Datum for this part is the back face of the head plate it is welded to. The part carries that plate, with an engine on it, and turns by hand inside a fixed sleeve.

- **Head plate:** 20 mm thick, bored 55.4 mm.
- **Sleeve:** bore 56.1 mm. It bears on the spindle from 8.5 mm behind datum to its rear end at 120.5 mm.
- **Lock pin:** 12 mm, drops in from above 50.5 mm behind datum. It must lock the head at every quarter turn against 356 N m.
- **Handle:** an 18 mm bar that slides through 130.5 mm behind datum, turned 7° from the plate's level edge. An M8 screw, square to it, clamps it.

The engine's 8.9 kN acts 320 mm ahead of datum. Proof is 1.5 times that. Grease only, little lathe time, 3,000 a year.

The 56.1 mm sleeve takes a 55 mm seamless tube with 1.1 mm of play, and the tube's outside can run as drawn, without turning.

At the front of the bearing it bends under 8.9 kN × 328 mm = 2.9 kN m. With a 10 mm wall in S355 that is 214 MPa, and 321 at proof load. An 8 mm wall would reach 359 and yield. The weld toe behind the plate will still yield locally at proof.

The tube is 160 mm long. It enters the plate by 10 mm, half its thickness, which leaves a step in the bore for a weld from the front.

Two 13 mm holes cross at right angles 50.5 mm behind the plate, so the pin finds one at each quarter turn. The handle's hole is 19 mm. The M8 thread goes through one wall only, whose 10 mm gives eight turns. All holes are drilled in an indexing jig, and the running face is masked from paint.

The model, in FreeCAD:

```python
"""Spindle. The origin is at the back of the head plate; the small hole is tapped M8 for the handle's clamp screw."""

import FreeCAD as App
import Part
from FreeCAD import Vector

SLEEVE_L = 120
SLEEVE_FRONT = 50
END_PLAY = 0.5
SPINDLE_D, SPINDLE_WALL, SPINDLE_L, SPINDLE_SEAT = 55, 10, 160, 10
INDEX_AT, INDEX_HOLE, INDEXES = END_PLAY + SLEEVE_FRONT, 13, 4
HANDLE_D = 18
HANDLE_AT = SLEEVE_L + HANDLE_D / 2 + 3 * END_PLAY  # clamped close behind the sleeve, it keeps the head in
HANDLE_HOLE = HANDLE_D + 1
HANDLE_SKEW = 7
M8 = (8, 13, 5.3)

bottom = Vector(0, 0, SPINDLE_SEAT - SPINDLE_L)
part = Part.makeCylinder(SPINDLE_D / 2, SPINDLE_L, bottom).cut(
    Part.makeCylinder(SPINDLE_D / 2 - SPINDLE_WALL, SPINDLE_L, bottom)
)

index_hole = Part.makeCylinder(
    INDEX_HOLE / 2, 2 * SPINDLE_D, Vector(-SPINDLE_D, 0, -INDEX_AT), Vector(1, 0, 0)
)
for i in range(INDEXES // 2):
    part = part.cut(index_hole.rotated(Vector(0, 0, 0), Vector(0, 0, 1), i * 360 / INDEXES))

handle_hole = Part.makeCylinder(
    HANDLE_HOLE / 2, 2 * SPINDLE_D, Vector(-SPINDLE_D, 0, -HANDLE_AT), Vector(1, 0, 0)
)
screw_hole = Part.makeCylinder(
    M8[0] / 2, SPINDLE_D, Vector(0, 0, -HANDLE_AT), Vector(0, 1, 0)
)
for hole in (handle_hole, screw_hole):
    part = part.cut(hole.rotated(Vector(0, 0, 0), Vector(0, 0, 1), -HANDLE_SKEW))

result = part
Part.show(result)
```
